Three or four fingers close a pair of cloth shears through this grip, pressing with up to 150 N about 94 mm behind the pivot. It holds the blade's steel tang, a 2.5 mm plate lying 2 to 4.5 mm below the mid-plane between the blades and ending 55 mm behind the pivot. The tang has a 5.2 mm slot, open at its end, from 42 mm back, and a flange along one edge that steps up by 2.7 mm at 39 mm. A soft liner bonds into the loop and leaves the fingers 65 x 24 mm. When the shears are shut, the thumb handle's near side lies 50.5 mm behind the pivot and 8.6 mm to the thumb side of it; the stroke must end there, against about 280 N. Users have damp hands and dislike thin loops. The yearly need is 200,000.

The loop's roots see an estimated 68 MPa at 150 N. That rules out ABS, at about 45 MPa, and leads to PA6-GF30, which holds about 110 MPa when moist.

The handle is injection moulded round the tang. Plastic lines the slot and closes over the flange in front of its step, so a pull can't draw the steel out. At 12 mm thick with rounded edges it spreads the load on the fingers, and it leaves 1.5 mm of plastic under the plate.

Solid, such a section would sink and cool slowly. A pocket 5.9 mm deep cores it from below, and a slot 2.8 mm wide reaches up through the tang's own slot. The liner can fill both. The bar that the fingers press stays solid at its root. A low ridge round the inside of the loop keys the liner.

A block of 5.5 x 6 x 5 mm on the thumb side meets the other handle and ends the stroke. Its faces have 1 degree of draft from the parting at mid-height.

The part in CadQuery (millimetres):

```python
"""Finger handle."""

from math import atan2, cos, degrees, hypot, radians, tan
import cadquery as cq

STRIP = 2.5
GAP = 4  # between the plates
BACK_Z = GAP / 2 + STRIP  # outer face of a plate
BEND_R = 1  # inside the flange
BEVEL = 5  # the cutting face leans out
PLATE_W = 21  # the plate's width before it is trimmed
FINGER_SHANK = [(11, -9), (56, -13)]
FINGER_HEEL = [(10, 8), (29, 3), (44, 0.8), (55, 1)]
FINGER_BARB = 39
BARB_Z = 1.5
FORK, FORK_W = [(44.5, -3.8), (56, -3.3)], 5.2  # a slot in the end of the finger tang
RELIEF = 1.2  # round the pivot and on the shanks the flanges pass clear
HANDLE_T = 12
ROUNDING = [(0, 0), (1.6, 0.03), (3, 0.08), (4.2, 0.2), (5.1, 0.4), (5.7, 0.68), (HANDLE_T / 2, 1)]  # height, share of the way in
FRONT_CORNERS, FRONT_IN, SIDE_IN = 6, 1.7, 2.5  # how far the flat faces end inside the outline
FINGER_RIM = [(49, 3.5), (43.5, 3.5), (41.5, -1), (34.5, -9), (30, -15.5), (36.5, -15.5), (46.5, -15.5), (58.5, -16.5), (71.5, -23), (89, -27.5),
              (111.5, -23.5), (129, -13), (142, 5), (144, 18.5), (136, 25.5), (122.5, 22), (101.5, 17), (82, 10), (61.5, 5)]
STOP_AT, STOP_SIZE, STOP_ANGLE = (50.5, 5.6), (5.5, 6, 5), 9  # ends the cut when the last teeth have crossed
DRAFT = 1
FINGER_SEAM = [(58, -8), (60, 1.5), (77, 4), (96.5, 8.5), (114.5, 15), (129.5, 20.5), (137, 13), (131.5, -2.5), (115, -17.5), (92.5, -22.5), (71, -19)]
FINGER_OPENING = [(66, -7.5), (68.5, 0), (80, 0.5), (98, 2.5), (115, 10.5), (127, 16), (132.5, 10), (128.5, -1), (113, -15), (93, -20), (74, -16)]
KEY_SHARE = 0.1  # the handle's ridge that keys a liner reaches this far toward the opening
FINGER_POCKET = [(56.5, 0.5), (56, -6), (56, -13), (66, -16), (76, -17), (93, -21), (114, -16), (131, -5), (140, 9), (139.5, 20), (130, 21),
                 (115, 13.5), (97, 7), (77, 2.5), (65, -10), (57.5, -9), (59, 1)]  # the bar that the fingers press stays solid at its root
POCKET_DEPTH = 5.9
CORE_W, CORE_DEPTH = 2.8, 8.5  # the finger pocket reaches up through the tang's slot

UP = cq.Vector(0, 0, 1)


def flange_section(top):
    """The bent strip across the shank, with the flange up to z = top."""
    lean = tan(radians(BEVEL))
    inner = STRIP / cos(radians(BEVEL))
    outer_corner = (BACK_Z * lean, -BACK_Z)
    inner_corner = (inner + GAP / 2 * lean, -GAP / 2)
    start = (-top * lean, top)
    return (
        cq.Sketch()
        .polygon([start, outer_corner, (PLATE_W, -BACK_Z), (PLATE_W, -GAP / 2), inner_corner, (inner - top * lean, top), start])
        .vertices(cq.selectors.NearestToPointSelector((*outer_corner, 0)))
        .fillet(BEND_R + STRIP)
        .reset()
        .vertices(cq.selectors.NearestToPointSelector((*inner_corner, 0)))
        .fillet(BEND_R)
        .reset()
    )


def fork_slot(width, z):
    """A slot along the fork's centre line, drawn at height z."""
    (x0, y0), (x1, y1) = FORK
    return (
        cq.Workplane("XY", origin=((x0 + x1) / 2, (y0 + y1) / 2, z))
        .slot2D(hypot(x1 - x0, y1 - y0) + width, width, degrees(atan2(y1 - y0, x1 - x0)))
    )


def finger_tang():
    """The part of the finger blade that the handle holds."""
    start, end = [cq.Vector(p) for p in FINGER_SHANK]
    along = end - start
    low = FINGER_SHANK[-1][1] - 2
    outline = (
        cq.Workplane("XY")
        .moveTo(*FINGER_HEEL[0])
        .threePointArc(*FINGER_HEEL[1:3])
        .lineTo(*FINGER_HEEL[3])
        .lineTo(FINGER_HEEL[3][0], low)
        .lineTo(FINGER_HEEL[0][0], low)
        .close()
        .extrude(BACK_Z, both=True)
    )
    relief = cq.Workplane("XY", origin=(0, 0, -RELIEF)).rect(2 * FINGER_BARB, 3 * PLATE_W).extrude(BACK_Z)
    return (
        cq.Workplane(cq.Plane(origin=start, xDir=UP.cross(along), normal=along))
        .placeSketch(flange_section(BARB_Z))
        .extrude(along.Length)
        .intersect(outline)
        .cut(relief)
        .cut(fork_slot(FORK_W, -2 * BACK_Z).extrude(2 * BACK_Z))
    )


def between(first, second, share):
    return [cq.Vector(a) + (cq.Vector(b) - cq.Vector(a)) * share for a, b in zip(first, second)]


def threes(corners):
    """Each corner between its two neighbours."""
    ring = [cq.Vector(p) for p in corners]
    return zip(ring[-1:] + ring, ring, ring[1:] + ring[:1])


def fair(corners, z):
    """A smooth closed curve inside these corners, at height z."""
    points = [(a + p * 4 + b) * (1 / 6) + UP * z for a, p, b in threes(corners)]
    edge = cq.Edge.makeSpline(points, periodic=True, parameters=list(range(len(points) + 1)))
    return cq.Wire.assembleEdges([edge])


def cushion(middle, face, levels=ROUNDING):
    """A body that runs from one outline at z = 0 to another on both its flat faces."""
    half = cq.Workplane(obj=cq.Solid.makeLoft([fair(between(middle, face, share), z) for z, share in levels]))
    return half.union(half.mirror("XY"))


def inset(corners, distances):
    """Each corner moved inward by its distance."""
    return [p + UP.cross(((b - p).normalized() + (p - a).normalized()).normalized()) * distance
            for (a, p, b), distance in zip(threes(corners), distances)]


def handle_body(rim):
    return cushion(rim, inset(rim, [FRONT_IN] * FRONT_CORNERS + [SIDE_IN] * len(rim)))


def liner_seat(seam, opening, pocket):
    floor = inset(pocket, [POCKET_DEPTH * tan(radians(DRAFT))] * len(pocket))
    recess = cq.Solid.makeLoft([fair(pocket, -HANDLE_T / 2), fair(floor, POCKET_DEPTH - HANDLE_T / 2)])
    return (
        cushion(between(seam, opening, KEY_SHARE), seam, [ROUNDING[0], ROUNDING[-1]])
        .union(cq.Workplane(obj=recess))
    )


def neck_core():
    return (
        fork_slot(CORE_W, -HANDLE_T / 2)
        .extrude(CORE_DEPTH, taper=DRAFT)
        .faces(">Z")
        .edges()
        .fillet(CORE_W / 4)
    )


def stop_block():
    section = cq.Sketch().rect(*STOP_SIZE[:2], angle=STOP_ANGLE).vertices().fillet(0.8).reset()
    return (
        cq.Workplane("XY", origin=(*STOP_AT, 0))
        .placeSketch(section)
        .extrude(STOP_SIZE[2] / 2, both=True, taper=DRAFT)
        .faces("<Z or >Z")
        .edges()
        .fillet(0.5)
    )


def make_finger_handle():
    return (
        handle_body(FINGER_RIM)
        .union(stop_block())
        .cut(liner_seat(FINGER_SEAM, FINGER_OPENING, FINGER_POCKET))
        .cut(neck_core())
        .cut(finger_tang())
    )


result = make_finger_handle()
```
